The roof of a robot's aluminium body rests along each side on one of these, which also ties it to the side wall. Roof and wall are 1.9 mm sheet.

Measured from the front panel's outer face, and from the outer faces of roof and wall:
- Roof screws, M4: at 110, 260, 405 and 555, 11 mm in from the wall.
- Wall screws, M4: 24 mm below the roof at 87, 287, 378, 517 and 578; 43 mm below it at 517 and 573.
- The roof is flat from 67 to 602.
- A 28 mm post passes through the roof at 432, and leaves 16 mm beside the wall's inner face.
- A 9 kg payload stands on the roof at 548, on rough ground.

Left and right are both needed for the one robot. All screws go in from outside.

The post leaves 16 mm beside the wall, while the lower row of wall screws is 43 mm down. That calls for an unequal angle: 15 mm under the roof, 50 mm down the wall, 4 mm thick. It is extruded 6063-T6, sawn to 525 mm, drilled and tapped M4 in a jig.

It runs from 70 to 595, inside the flat part of the roof. The payload puts about 45 N on each side, or 135 N with bumps tripled. It stands over the two lower screws, so the load passes into the wall close to where it arises.

The roof holes are already the same from either end. The wall holes are not, so I drill both sets, ten in place of seven. Then one piece fits both sides, and three threads stay empty on each.

The model, in build123d:

```python
"""Top rail. It lies along its z axis from one end, with x inward from the wall's inner face and y down from the roof's underside."""

import math
from functools import cache
from build123d import *

SKIN = 1.9
BODY_HALF = 242
BODY_Z1 = 656
INSIDE = BODY_HALF - SKIN
ANGLE_WALL = 4
TOP_RAIL_X, TOP_RAIL_SIZE, TOP_RAIL_TOP_X, TOP_RAIL_LINE = (70, 595), (15, 50), (110, 260, 405, 555), 231
TOP_RAIL_ROWS = {632: (87, 287, 378, 517, 578), 613: (517, 573)}
X, Y, Z = Vector(1, 0, 0), Vector(0, 1, 0), Vector(0, 0, 1)
UP = (Align.CENTER, Align.CENTER, Align.MIN)


def at(point, z=Z, x=None):
    """A place with its z axis, and if it matters its x axis."""
    return Location(Plane(origin=point, z_dir=z) if x is None else Plane(origin=point, x_dir=x, z_dir=z))


def outline(points, plane=Plane.XY):
    """A face through corners (u, v). A third size rounds the corner, or chamfers it if negative."""
    corners = []
    for before, here, after in zip([points[-1], *points], points, [*points[1:], points[0]]):
        p, size = Vector(here[:2]), here[2] if len(here) > 2 else 0
        a, b = (Vector(before[:2]) - p).normalized(), (Vector(after[:2]) - p).normalized()
        half = math.radians(a.get_angle(b)) / 2
        back = size / math.tan(half) if size > 0 else -size
        crest = p + (a + b).normalized() * (size / math.sin(half) - size) if size > 0 else None
        corners.append((p + a * back, crest, p + b * back))
    edges = []
    for (start, crest, end), following in zip(corners, [*corners[1:], corners[0]]):
        if (end - start).length > 1e-6:
            edges.append(Edge.make_line(start, end) if crest is None else Edge.make_three_point_arc(start, crest, end))
        if (following[0] - end).length > 1e-6:
            edges.append(Edge.make_line(end, following[0]))
    face = Face(Wire(edges))
    return plane * (face if face.normal_at().Z > 0 else -face)


def rods(points, along, d, length, mode=Mode.ADD):
    with Locations(*[at(p, along) for p in points]):
        Cylinder(d / 2, length, align=UP, mode=mode)


def holes(points, along, d, depth):
    rods(points, along, d, depth, Mode.SUBTRACT)


def angle_bar(w, h, length):
    extrude(outline([(0, 0), (w, 0), (w, ANGLE_WALL), (ANGLE_WALL, ANGLE_WALL), (ANGLE_WALL, h), (0, h)]), length)


@cache
def make_top_rail():
    with BuildPart() as bar:
        angle_bar(*TOP_RAIL_SIZE, TOP_RAIL_X[1] - TOP_RAIL_X[0])
        for z, xs in TOP_RAIL_ROWS.items():  # the same from either end
            holes([(0, BODY_Z1 - SKIN - z, u) for u in {x - TOP_RAIL_X[0] for x in xs} | {TOP_RAIL_X[1] - x for x in xs}], X, 4, ANGLE_WALL)
        holes([(INSIDE - TOP_RAIL_LINE, 0, x - TOP_RAIL_X[0]) for x in TOP_RAIL_TOP_X], Y, 4, ANGLE_WALL)
    return bar.part


result = make_top_rail()
```
